The middle pole of a busbar-mounted circuit breaker needs a roof that leads in the outgoing wire and guides the catch behind the top busbar. Measure x from the pole's seam, y from its front face, z from its rear ledge, in mm.

- Pole 27 wide; its roof is at z 10.3 from y 13 to 28.5, then slopes to z 0 at y 47.3.
- Held in seam slots at y 9.8 to 14 and 44.7 to 46.5.
- Wire up to 16 mm², 8 over its insulation, into a clamp at x -3.3, y 24.9. No finger may enter.
- Catch body: 11 wide about x -5.9, y 53.9 to 59.7, top at z 28.9. It rises 3.9 and pushes rearward with 60 N.
- Its nose, at y 57.1 and z 33.4, must always be pressed down.
- A 4 mm blade on edge enters from the front at x -10.8, lower edge at z 24.5.
- It wedges up the catch's lifter, whose front part lies at x -11.4 to -10.1, y 25 to 41 and z 24.6 to 29.8.
- From the side, at +x, a screwdriver must reach a notch in the catch at y 54.1 to 56.7 and z 23.9 to 25.7.
- 60,000 a year.

One moulding can be roof, wire guide, catch guide and spring, provided that its plastic bends. So it is injection moulded in PA6 V0 without glass.

- **Spring.** A tongue 0.9 mm thick and 5.2 mm wide is cut free in the top. The catch's nose touches it 15.1 mm from its root and bends it by 0.3 mm at rest, 2.1 mm on a 10 mm bar and 4.2 mm when lifted. The strain is then 3 x 0.9 x 4.2 / (2 x 15.1²) = 2.5 %, which unfilled nylon takes for a short lift. On a 10 mm bar 1.2 % remains, so the tongue slackens there with time.
- **Guide.** The catch slides between two ribs and a rear wall, with 0.1 mm of play in front and behind. The underside of the top stops it after 3.9 mm.
- **Blade slot.** It is 2.2 mm wide and open above; a floor at its entry supports the blade while that wedges the catch up.
- **Wire.** The entry is about 10 x 11 mm, too small for a finger, and narrows to 8.2 mm over the clamp.
- **Fixing.** Two keys are caught as the housing closes, so no screws are needed.

The part in build123d (millimetres):

```python
"""Middle cap. Here z counts from the housing's underside: the rear ledge, z 0 in the brief, is at 117."""

from math import copysign, radians, tan
from build123d import *

POLE = 27
RIB = 1.2
DRAFT = 0.6
PLAY = 0.1
HALF = POLE / 2
SEAT = 48.5
LUG = 61.2
ROOF = 127.3
LEDGE = 117
TOWER = 151
SHOULDER, GABLE, EAVE = 13, 28.5, 47.3
BAR_T = (5, 10)
RECESS = (10.8, 114.3)
ENTRY, CAP_T, KEY_W, REAR_KEY = (-3.3, 26.5), 1.5, 8, (2.3, 8)
THROAT, THROAT_R, FUNNEL_Z = (ENTRY[0], 24.85), 4.1, 130.6
BLOCK_X, BLOCK_W, TONGUE_ROOT, TONGUE_T = -5.9, 14.8, 42, 0.9
SLOT_X, SLOT_END, SLOT_Z = (-11.9, -9.7), 37.5, 141.5
CATCH_Y = [SEAT + t + 0.6 for t in BAR_T]
LIFTER_Y = (25, 41)
LOW = (Align.CENTER, Align.CENTER, Align.MIN)


def side(x=0):
    return Plane.YZ.offset(x)


def span(u0, v0, u1, v1, mode=Mode.ADD):
    """A rectangle between two corners."""
    Polygon((u0, v0), (u1, v0), (u1, v1), (u0, v1), align=None, mode=mode)


def disc(at, radius, mode=Mode.ADD):
    with Locations(at):
        Circle(radius, mode=mode)


def drafted(part, amount, mode=Mode.ADD):
    """Extrudes the last sketch of a part so that it narrows by the mould's draft."""
    plane = part.pending_face_planes[0]
    prisms = extrude(amount=amount, mode=Mode.PRIVATE).solids()
    add([p.draft(p.faces() - p.faces().filter_by(plane), plane, copysign(DRAFT, amount)) for p in prisms], mode=mode)


def side_window():
    with BuildSketch() as window:
        span(51, 141.5, 58, 146)
    return window.sketch


block = True

under = [(SHOULDER - 3, ROOF + PLAY), (GABLE + PLAY, ROOF + PLAY), (EAVE + 0.5, LEDGE + PLAY)]
base, top = Plane.XY.offset(LEDGE + PLAY), Plane.XY.offset(TOWER)
with BuildPart() as part:
    with BuildSketch(base):  # slotted rib
        span(-HALF + PLAY, SHOULDER + 0.2, -8, 40)
    drafted(part, TOWER - base.origin.Z)
    with BuildSketch(side()):
        Polygon((SHOULDER, 135.3), (25, TOWER), (SHOULDER, TOWER), align=None)
    extrude(amount=-HALF, mode=Mode.SUBTRACT)
    with BuildSketch(base):  # shield behind the wire
        disc(ENTRY, 6.7)
        Polygon((-9, 27), ENTRY, (5, 32), (5, 35), (-9, 35), align=None, mode=Mode.INTERSECT)
        if block:
            span(BLOCK_X - BLOCK_W / 2, 29.9, BLOCK_X + BLOCK_W / 2, LUG)
    drafted(part, TOWER - base.origin.Z - (0 if block else 1.3))
    with BuildSketch(base):  # collar
        disc(ENTRY, 7.3)
    drafted(part, 19.6)
    with BuildSketch(side()):
        Polygon((SHOULDER + 0.2, ROOF + PLAY), *under[1:], (EAVE + 0.5, LEDGE + 1.8), (GABLE + 0.5, ROOF + PLAY + CAP_T),
                (SHOULDER + 0.2, ROOF + PLAY + CAP_T), align=None)
    extrude(amount=HALF - PLAY, both=True)
    with BuildSketch(side()):
        Polygon(*under, (SHOULDER - 3, LEDGE), align=None)
    extrude(amount=HALF, both=True, mode=Mode.SUBTRACT)
    with BuildSketch(side()):  # keys, caught between case and cover
        span(RECESS[0] + 0.3, ROOF + PLAY, SHOULDER + 1, ROOF + PLAY + CAP_T)
    extrude(amount=KEY_W / 2, both=True)
    with BuildSketch(side(REAR_KEY[0])):
        Polygon((44.85, 119.2), (44.95, 113.6), (48.1, 113.6), (48.1, 114.8), (46.35, 114.8), (46.25, 119.2), align=None)
    extrude(amount=REAR_KEY[1] - REAR_KEY[0])
    with BuildSketch(top), Locations((ENTRY[0], ENTRY[1] - 0.45)):
        SlotCenterToCenter(0.9, 10.4, rotation=90)
    drafted(part, FUNNEL_Z - TOWER, Mode.SUBTRACT)
    for at, radius, z in (THROAT, THROAT_R, ROOF + 1.1), ((ENTRY[0], ENTRY[1] - 0.4), 4.9, FUNNEL_Z):  # funnel
        with BuildSketch(Plane.XY.offset(z)), Locations(at):
            Ellipse(radius, at[1] - THROAT[1] + THROAT_R + (z - ROOF) * tan(radians(DRAFT)))
    loft(mode=Mode.SUBTRACT)
    with Locations((*THROAT, ROOF - 1.9)):
        Cylinder(THROAT_R + 0.05, 3, align=LOW, mode=Mode.SUBTRACT)
    with BuildSketch(top):
        span(SLOT_X[0], SHOULDER, SLOT_X[1], SLOT_END + PLAY)
    drafted(part, SLOT_Z - TOWER, Mode.SUBTRACT)
    for start, height in (15, 17.5), (17.3, 20.5), (19.5, 23):  # cored from below
        with BuildSketch(base):
            span(-12, start, -9.6, 38.3)
        drafted(part, height, Mode.SUBTRACT)
    if block:
        with BuildSketch(base):
            span(BLOCK_X - 6, 39.6, BLOCK_X + 6, LUG - 1.4)
            span(-8.2, 33.2, BLOCK_X + 6, 40)
            span(SLOT_X[0], LIFTER_Y[0] - 0.7, SLOT_X[1] + PLAY, 40)  # way of the catch's lifter
            with Locations((BLOCK_X, CATCH_Y[0] - 0.95)), GridLocations(12, 1, 2, 1):  # guides
                Rectangle(3, RIB, mode=Mode.SUBTRACT)
        drafted(part, TOWER - RIB - base.origin.Z, Mode.SUBTRACT)
        with BuildSketch(top):  # the tongue that springs the catch
            span(BLOCK_X - 4.2, TONGUE_ROOT, BLOCK_X + 4.2, LUG - 1.8)
            span(BLOCK_X - 2.6, TONGUE_ROOT, BLOCK_X + 2.6, LUG - 3.2, Mode.SUBTRACT)
        extrude(amount=-2, mode=Mode.SUBTRACT)
        with BuildSketch(top.offset(-TONGUE_T)):
            span(BLOCK_X - 3, TONGUE_ROOT, BLOCK_X + 3, LUG - 2)
        extrude(amount=-1, mode=Mode.SUBTRACT)
        with BuildSketch(side(BLOCK_X + 3.5)):  # screwdriver window
            add(side_window())
        extrude(amount=5, mode=Mode.SUBTRACT)

result = part.part
```
